- Two places in one small module need a soft heat path to its metal shell; one part should serve both.
- Place 1: a chip 4 x 4 mm giving off 0.7 W. The shell's seat, 4.1 mm square with R0.5 corners, lies 1.15 mm from the chip's face.
- Place 2: a round laser can, 5.6 mm in diameter, 0.1 W. The same seat lies 1.15 mm from the can's nearest line.
- Seats are about 0.5 mm deep; the pad must stay in them while the module is closed.
- The chip may run 20 K above the shell, which reaches 70 °C.
- Gaps vary by about 0.1 mm, and solder joints must not be overloaded.
- 1,000,000 a year.

With 16 mm² and 1.15 mm to cross, 0.7 W within 20 K asks for at least 2.5 W/mK. I choose ceramic-filled silicone sheet of 3 W/mK: 1.15 / (3 x 16) gives 24 K/W, so the chip runs 17 K above the shell. The laser's 0.1 W is easy by comparison, even on a round can.

The sheet is 1.5 mm thick, a stock size. It is squeezed by 0.35, or 23%, which takes up the 0.1 mm of variation and is still gentle on the solder. The outline is the chip's own 4 x 4 mm, so it drops into the seat with 0.05 to spare on each side, and its tacky face holds it there. Corners of R0.5 follow the seat and let a steel-rule die cut it cleanly.

The part in CadQuery (millimetres):

```python
"""Thermal pad. Gap filler, squeezed by 23% and drawn unsqueezed"""

import cadquery as cq

CHIP = 4
PAD_T = 1.5
PAD_R = 0.5

result = (
    cq.Workplane("XY")
    .box(CHIP, CHIP, PAD_T, centered=(True, True, False))
    .edges("|Z")
    .fillet(PAD_R)
)
```
